This cap closes the front of an actuator's tube, where a 28 mm rod runs out into mud and water jets. The rod puts no working load on it. Distances run forward from the tube's end face.

- Tube end: 40 mm square, with round ribs of radius 5.25 at (±17, ±17), each tapped M5. A dovetail rib on one side reaches 24 mm from the axis, 13 wide at its top and 10.6 at its root.
- Gasket on that face: 1 mm thick, to be squeezed by 20 %, with 7.9 mm openings round the screws and 36.5 mm in the middle.
- Screws: M5 x 20, heads 9.5 mm across, with at least 10 mm in the tube.
- Rod seal: 35.5 mm outside, 5 long, plus a wiper 30.6 across and 3 longer.
- Guide bush to be trapped: collar 36.2 mm across and 1 thick, tapering to 35.4 at 1.8 mm and ending at 2.4 mm.
- Room: 20 mm forward.
- 100,000 a year.

The cap must clamp a gasket by a set amount, trap a bush and seat a seal, in a shape that follows the tube. At 100,000 a year that suits a die casting in A380, powder coated with its rear face, pads and screw seats masked, and then machined in the bore only. A powder coat is 0.06 mm thick or more: in the bore it would overfill the 0.05 mm that the bush has on each side, on the pads it would keep metal from metal, and under the screw heads it would creep and let the preload fall.

Four pads, 7.8 mm across and 0.8 high, stand through the gasket's openings. They meet the tube metal to metal, so they carry the screws' preload and leave the gasket at 0.8 mm, which is the 20 % squeeze.

The screw heads sit 8.8 mm from the tube's end, so 20 - 8.8 = 11.2 mm of screw enters the tube.

Measured from the cap's own rear face, the bore starts as a cone from 36.5 to 35.5 mm over 1 mm, which traps the bush's collar. The seal's seat runs on to 7.3 mm, where a step down to 30.8 mm stops the seal and lets the wiper through. The cap is 12 mm long. A 3 mm foot covers the end of the dovetail rib.

The model, in FreeCAD:

```python
"""Front cap. Z runs forward from its rear face, which lies 0.8 mm in front of the tube's end face."""

import math
import FreeCAD as App
import Part
from FreeCAD import Vector

GASKET_FITTED = 0.8
PAD_R = 3.9
TUBE_FLATS = 40
RIB_PITCH = 34
RIB_R = 5.25
DOVETAIL = (24, 13, 10.6)  # top from the axis, width there, width at its root
TUBE_SCREWS = [(a * RIB_PITCH / 2, b * RIB_PITCH / 2) for a in (1, -1) for b in (1, -1)]
CAP_L = 12
CAP_EDGE_L = 9
CAP_SEAT_L = 8
CAP_DOVETAIL_L = 3
ROD_D = 28
SEAL_D = 35.5
SEAL_SEAT_L = 7.3
WIPER_D = 30.8
CAP_MOUTH_D = 36.5
CAP_BORE = [(CAP_MOUTH_D / 2, 0), (SEAL_D / 2, 1), (SEAL_D / 2, SEAL_SEAT_L), (WIPER_D / 2, SEAL_SEAT_L), (WIPER_D / 2, CAP_L)]


def slope(degrees):
    return math.tan(math.radians(degrees))


def mirrored(points):
    """Points of the +Y half, followed by their mirror images."""
    return [*points, *((x, -y) for x, y in reversed(points))]


def pillars(places, r, start, end, lean):
    """Round bosses or holes along Z, of radius r at start; they widen by lean degrees toward end."""
    length = abs(end - start)
    return [Part.makeCone(r, r + length * slope(lean), length, Vector(x, y, start), Vector(0, 0, end - start)) for x, y in places]


def tube_outline(z, inset):
    """Square with a round rib at each corner, drawn at height z and moved inward by inset."""
    fillet = 0.6
    flat = TUBE_FLATS / 2
    rib = Vector(RIB_PITCH / 2, RIB_PITCH / 2, z)
    reach = RIB_R + fillet
    centre = Vector(flat + fillet, rib.y - math.sqrt(reach**2 - (flat + fillet - rib.x) ** 2), z)
    to_rib = (rib - centre) * (1 / reach)
    middle = to_rib + Vector(-1, 0, 0)
    middle.normalize()

    half = [
        Vector(flat - inset, centre.y, z),
        centre + middle * (fillet + inset),
        rib - to_rib * (RIB_R - inset),
    ]
    tip = rib + Vector(1, 1, 0) * ((RIB_R - inset) / math.sqrt(2))
    corner = half + [tip] + [Vector(p.y, p.x, z) for p in reversed(half)]
    corners = [[App.Rotation(Vector(0, 0, 1), 90 * k).multVec(p) for p in corner] for k in range(4)]

    edges = []
    for k, p in enumerate(corners):
        for i in (0, 2, 4):
            edges.append(Part.Arc(p[i], p[i + 1], p[i + 2]).toShape())
        edges.append(Part.LineSegment(p[6], corners[(k + 1) % 4][0]).toShape())
    return Part.Wire(edges)


def dovetail_outline(z, inset):
    """Dovetail profile at height z, with every side moved inward by inset."""
    top, wide, narrow = DOVETAIL
    root_x, root_y = 1 - TUBE_FLATS / 2, narrow / 2 - 0.3
    flank = (wide / 2 - root_y) / (top + root_x)
    points = []
    for x in (root_x - inset, -top + inset):
        points.append((x, root_y + flank * (root_x - x) - inset * math.hypot(1, flank)))
    points = [Vector(x, y, z) for x, y in mirrored(points)]
    return Part.makePolygon(points + points[:1])


def tapered(outline, length, taper):
    return Part.makeLoft([outline(0, 0), outline(length, length * slope(taper))], True, True)


def turned_part(profile):
    """Solid of revolution about Z from (r, z) points."""
    points = [Vector(r, 0, z) for r, z in profile]
    face = Part.Face(Part.makePolygon(points + points[:1]))
    return face.revolve(Vector(0, 0, 0), Vector(0, 0, 1), 360)


def cap_outside():
    cap = tapered(tube_outline, CAP_L, 1)
    cap = cap.common(turned_part([(0, 0), (TUBE_FLATS, 0), (TUBE_FLATS, CAP_EDGE_L - 1), (TUBE_FLATS / 2, CAP_EDGE_L), (ROD_D / 2 + 2, CAP_L), (0, CAP_L)]))
    cap = cap.cut(pillars(TUBE_SCREWS, RIB_R + 0.1, CAP_SEAT_L, CAP_L, 5))
    cap = cap.fuse(tapered(dovetail_outline, CAP_DOVETAIL_L, 3)).removeSplitter()
    cap = cap.fuse(pillars(TUBE_SCREWS, PAD_R, -GASKET_FITTED, 0, 3)).removeSplitter()
    return cap.cut(pillars(TUBE_SCREWS, 5.3 / 2, 0, CAP_SEAT_L, 1.5) + pillars(TUBE_SCREWS, 5.3 / 2, 0, -GASKET_FITTED, 3))


cap = cap_outside()
cap = cap.cut(turned_part([(0, 0), *CAP_BORE, (0, CAP_L)]))

result = cap.removeSplitter()
Part.show(result)
```
